Design the running ring of a small wheel for a 5 t rail cart. It is pressed on an insulating sleeve of 120.05 mm diameter, which squeezes its bore with 14 MPa. A 138 mm collar bears on each end face. The wheel's axis is 80 mm above the rail.

The rail head is 40 mm wide, with 26 mm of it flat, and the heads are 930 mm apart. The wheel must guide the cart from inside the rails, with 5 mm of side play at each rail. It runs between two plates, 90 mm inward and 55 mm outward of the rail's centre line.

The worst wheel load is 37 kN, at walking pace, on gritty rails. The yearly need is 240.

The axis height sets a 160 mm tread. On 26 mm of flat rail, 37 kN gives a contact pressure of about 810 MPa. I therefore choose 42CrMo4 and harden tread and flange.

Turned from solid bar, a blank would weigh 15.6 kg for a ring of about 6 kg. At 240 a year a sand-cast ring pays, with bore, tread and faces turned afterwards.

The flange is 15 mm thick and 15 mm high, and stands 5 mm inside the rail head. The tread is 55 mm wide: 5 of play, 40 of head and 10 beyond. With the cart pushed fully to the other side, it still covers the head.

The wall under the tread is 20 mm. The press fit stretches it with 14 x (80² + 60²) / (80² - 60²) = 50 MPa. A 1 mm chamfer at each end of the bore leads the sleeve in.

The model, in OpenSCAD:

```openscad
// Idle tyre.

$fn = 360;

IDLE_D = 160;
FLANGE_H = 15;
FLANGE_T = 15;
TREAD_W = 55;
WHEEL_W = FLANGE_T + TREAD_W;
TYRE_BORE = 120;

// Flange and tread of a wheel as [radius, z], from its back on z = 0 to its face.
function wheel_outline(d) =
    let (r = d / 2, rim = d / 2 + FLANGE_H)
    [
        [rim - 1, 0],
        [rim, 1],
        [rim, FLANGE_T - 5],
        [rim - 3, FLANGE_T - 2],
        [r + 2, FLANGE_T],
        [r, FLANGE_T + 2],
        [r, WHEEL_W - 3],
        [r - 3, WHEEL_W]
    ];

module wheel_section(d, bore) {
    polygon(concat(
        [[bore / 2 + 1, 0]],
        wheel_outline(d),
        [
            [bore / 2 + 1, WHEEL_W],
            [bore / 2, WHEEL_W - 1],
            [bore / 2, 1]
        ]
    ));
}

rotate_extrude()
    wheel_section(IDLE_D, TYRE_BORE);
```
